A drone's landing leg is a 12 mm glass fibre rod that bends on touchdown by up to 42 mm of vertical travel. It needs a slim outer body that keeps the foot from twisting round the rod but leaves the bending to the rod. Distances run down the rod's axis from the underside of its mounting flange, which crosses the axis at 35 degrees from square. A metal boss, 16 mm square, surrounds the rod for the first 45 mm, with a rib on its outward side that meets it at 15 mm and blends out by 22.7 mm. At the bottom, a solid knee is fixed to the rod. Its spigot, 21.7 x 18.9 mm, spans 279 to 292 mm and ends at a shoulder of 24.3 x 21.5 mm. Rain will get in. The yearly need is 120.

The body must be stiff in twist yet free to slide where the rod bends. It is therefore fixed at one end only: bonded on the knee's spigot, and merely guided at the top.

The guide is an inner wall 2 mm thick, 26 mm down, with a 16.6 mm square opening round the boss. It slides along the boss but cannot turn. The top edge stays 2 mm below the flange, and a slot in the outward face clears the rib.

A closed, tapering hollow with an inner wall suits powder printing in PA12, with no mould to pay for. The section shrinks from about 35 x 26 mm to 24.3 x 21.5 mm at the knee, with 8 mm corners and a wall of 1.2 mm.

Water collects above the knee, so a 4 mm drain sits just over the spigot. It lies in the middle of a flank, on the neutral axis, where bending hardly stresses its edge. As the leg leans, about 0.5 ml stays in the inward corner, up to 5 mm below the hole, until it dries.

The part in FreeCAD (millimetres):

```python
"""Leg. The shell. Its top only slides on the socket's boss, which keeps the foot upright and leaves the bending to the spar."""

import math
import FreeCAD as App
import Part
from FreeCAD import Vector

ARM_Z = 340
PRINT_PLAY = 0.3
FLOOR_T = 0.91
GAP = 46  # between the decks
FLOOR_Z = ARM_Z - GAP / 2
BELLY_Z = FLOOR_Z - FLOOR_T
LEG_SPLAY = 35
KNEE_Z = 42
HIP_T = 6
BOSS = 16
BOSS_L = 45
HIP_Z = BELLY_Z - HIP_T
LEG_L = (HIP_Z - KNEE_Z) / math.cos(math.radians(LEG_SPLAY))
SPAR_L = 315
SPAR_GRIP = 36
LEG_TOP, LEG_KNEE, LEG_R, LEG_WALL = (35, 26), (23, 21), 8, 1.2
LEG_GAP = 2
GUIDE_AT = 26
GUIDE_T = 2
DRAIN_D = 4
KNEE_SEAM = 292
LEAN = App.Rotation(Vector(1, 0, 0), LEG_SPLAY)  # turns -z into the leg's direction
KNEE_TOP = SPAR_L - SPAR_GRIP


def leg_size(along, inset=0):
    """Width, depth and corner of the leg's section, so far down from its head."""
    return *(a + (b - a) * along / LEG_L - 2 * inset for a, b in zip(LEG_TOP, LEG_KNEE)), LEG_R - inset


def leg_section(along, inset=0):
    """Outline of the leg's section, a rectangle with rounded corners."""
    width, depth, r = leg_size(along, inset)
    x, y = width / 2 - r, depth / 2 - r
    corners = []
    for i, (cx, cy) in enumerate(((x, y), (-x, y), (-x, -y), (x, -y))):
        angles = [math.radians(90 * i + a) for a in (0, 45, 90)]
        corners.append([Vector(cx + r * math.cos(a), cy + r * math.sin(a), -along) for a in angles])
    edges = []
    for i, corner in enumerate(corners):
        edges.append(Part.Arc(*corner).toShape())
        edges.append(Part.LineSegment(corner[2], corners(i + 1) if callable(corners) else corners[(i + 1) % 4][0]).toShape())
    return Part.Wire(edges)


def leg_loft(start, end, inset=0):
    """Solid between two of the leg's sections."""
    return Part.makeLoft([leg_section(start, inset), leg_section(end, inset)], True)


top = -LEG_TOP[1] / 2
leg = leg_loft(top, KNEE_SEAM)
leg = leg.cut(leg_loft(top, GUIDE_AT, LEG_WALL))
leg = leg.cut(leg_loft(GUIDE_AT + GUIDE_T, KNEE_SEAM, LEG_WALL))

above = Part.makeBox(100, 100, 100, Vector(-50, -50, -LEG_GAP))
leg = leg.cut(above.transformed(App.Placement(Vector(0, 0, 0), LEAN.inverted()).toMatrix()))

bore = BOSS + 2 * PRINT_PLAY
leg = leg.cut(Part.makeBox(bore, bore, BOSS_L, Vector(-bore / 2, -bore / 2, -BOSS_L)))
rib_l = GUIDE_AT - LEG_GAP
leg = leg.cut(Part.makeBox(bore, LEG_TOP[1], rib_l, Vector(-bore / 2, 0, -rib_l)))  # room for the rib
# the drain lies in a flank, on the neutral axis
leg = leg.cut(Part.makeCylinder(DRAIN_D / 2, LEG_TOP[0], Vector(0, 0, DRAIN_D / 2 - KNEE_TOP), Vector(1, 0, 0)))

result = leg
Part.show(result)
```
